Out on a jib crane's aluminium rail, a tie rod comes down to hold the rail up. This piece joins the two.

- Rail: top face 100 wide. From 23 off the middle out to each side it is 20 thick, and can be threaded M10. Between these edges the roof is 14 thick.
- Tie: an eye 20 thick and 18 in radius, on a crosswise 16 mm pin.
- Pull: 28 kN toward the rail's root, rising 11 degrees from the rail. That is 27.5 kN along the rail and 5.3 kN upward.
- The eye must turn freely above the rail, with the pin no more than 35 up.
- Holes in the rail and in this piece are drilled separately.
- Indoor use; 120 a year.

Screws in clearance holes would not share 27.5 kN evenly, so I separate the jobs. One 25 mm dowel takes the shear, and six M10 screws in 11 mm holes take the uplift. No hole pitch then has to match closely. The dowel sees 27,500 / 491 = 56 MPa, and presses on the 14 mm roof with about 79.

The pin lies 24 up, which leaves 6 under the eye. A fork 21 wide opens toward the root and ends 30 behind the pin, 12 clear of the eye. The block is 180 long and 45 high, with 13 of metal above the pin hole. The screws stand over the rail's thick edges at ±33, two in the ears and four behind the fork.

It is sawn from 6061-T6 flat bar. The fork is milled, the pin holes are reamed in line and the dowel's seat is reamed.

The part in OpenSCAD (millimetres):

```openscad
// Tie shoe. A fork for the tie's eye, dowelled and screwed to the rail; x runs from the pin away from the rail's root, z up from the rail's top face.

$fn = 96;
eps = 0.1;

CLEAR_10 = 11;
BOOM_W = 100;
BOOM_RIB = [33, 20, 20];
EAR_GAP = 21;
EAR_R = 8.5;
TIE_PIN_D = 16;
SHOE_X = [-55, 125];
SHOE_H = 45;
SHOE_PIN = 24;
SHOE_ROOT = 30;
SHOE_SCREWS = [for (x = [-35, 50, 106], s = [-1, 1]) [x, s * BOOM_RIB[0]]];
SHOE_DOWEL = [78, 0];
DOWEL_D = 25;


// A rectangle centred on the x axis; r rounds its corners.
module rectangle(xs, width, r = 0) {
    offset(r = r)
        translate([xs[0] + r, -width / 2 + r])
            square([xs[1] - xs[0] - 2 * r, width - 2 * r]);
}

module bore(d, z0, z1, spots = [[0, 0]]) {
    for (p = spots)
        translate([p[0], p[1], z0 - eps])
            cylinder(d = d, h = z1 - z0 + 2 * eps);
}

module shoe() {
    difference() {
        translate([SHOE_X[0], -BOOM_W / 2, 0])
            cube([SHOE_X[1] - SHOE_X[0], BOOM_W, SHOE_H]);

        translate([0, 0, -eps])
            linear_extrude(height = SHOE_H + 2 * eps)
                rectangle([2 * SHOE_X[0], SHOE_ROOT], EAR_GAP, EAR_R);

        bore(CLEAR_10, 0, SHOE_H, SHOE_SCREWS);
        bore(DOWEL_D, 0, SHOE_H, [SHOE_DOWEL]);
        rotate([90, 0, 0])
            bore(TIE_PIN_D, -BOOM_W / 2, BOOM_W / 2, [[0, SHOE_PIN]]);
    }
}

shoe();
```
